- Guides a lifting fork on a fixed upright post, so that its air cylinders carry no tilting moment.
- Datum: post axis; z = 0 at the carriage's top, with the fork down.
- Post: 29.96 mm diameter, top at z = 192.
- Bushes: 30 mm bore, 34 mm outside, 20 mm long, pressed in.
- Fork beam: steel, outer side face at x = -50, from z = 134 to 174, running along y.
- The fork rises 75 mm; both bushes must stay on the post.
- In the way: a lift cylinder, whose ports reach to y = -84, and a fixed cover from x = 38.
- Load: 106 N·m of tilt in the y-z plane, half of 45 kg acting 480 mm from the lift's centre.
- 24 a year.

Tilt is held by two bushes far apart, so the part is mainly a tall block with one straight bore. I saw it from 75 × 50 flat bar, 170 mm long, in mild steel because it is welded to the beam.

It hangs from the beam's upper edge to z = 4, just clear of the carriage. One bush sits at the bottom and the other with its top at z = 114. Raised by 75 mm, that top is at 189, still on the post; a few millimetres higher and it would run off the end. Their centres are then 90 mm apart, and the load on each is 106 / 0.09 = 1,180 N, or 2 MPa on the bush.

The 34 mm bore leaves 8 mm of wall on three sides. Welding pulls the block out of line, so it is bored only afterwards, on the finished fork.

CAD program (OpenSCAD, mm):

```openscad
// Lift guide. Hangs from a beam's side; it is bored after welding.
// Here the post's axis stands at x = 165, y = 0, and the carriage's top is z = 46.

$fn = 96;
eps = 0.01;

DECK = 820;  // top of the deck above the floor
LINE_Z = 1060;

SEAT_Z = LINE_Z - DECK;
WAY_X = 165;
RUNNER_H = 30;
CARRIAGE_TOP = RUNNER_H + 16;
LIFT = 75;
BEAM_X = 100;
BEAM_W = 30;
BEAM_Z = [SEAT_Z - 60, SEAT_Z - 20];
LIFT_POST_TOP = SEAT_Z - 2;
LIFT_BUSH = [30, 34, 20];
LIFT_BUSH_Z = [CARRIAGE_TOP + 4, LIFT_POST_TOP - LIFT - LIFT_BUSH[2] - 3];

module block(xs, width, zs) {
    translate([xs[0], -width / 2, zs[0]])
        cube([xs[1] - xs[0], width, zs[1] - zs[0]]);
}

module disc(d, zs, centre = [0, 0]) {
    translate([centre[0], centre[1], zs[0]])
        cylinder(d = d, h = zs[1] - zs[0]);
}

module guide() {
    difference() {
        block([BEAM_X + BEAM_W / 2, WAY_X + 25], 50, [LIFT_BUSH_Z[0], BEAM_Z[1]]);
        disc(LIFT_BUSH[1], [LIFT_BUSH_Z[0] - eps, BEAM_Z[1] + eps], [WAY_X, 0]);
    }
}

guide();
```
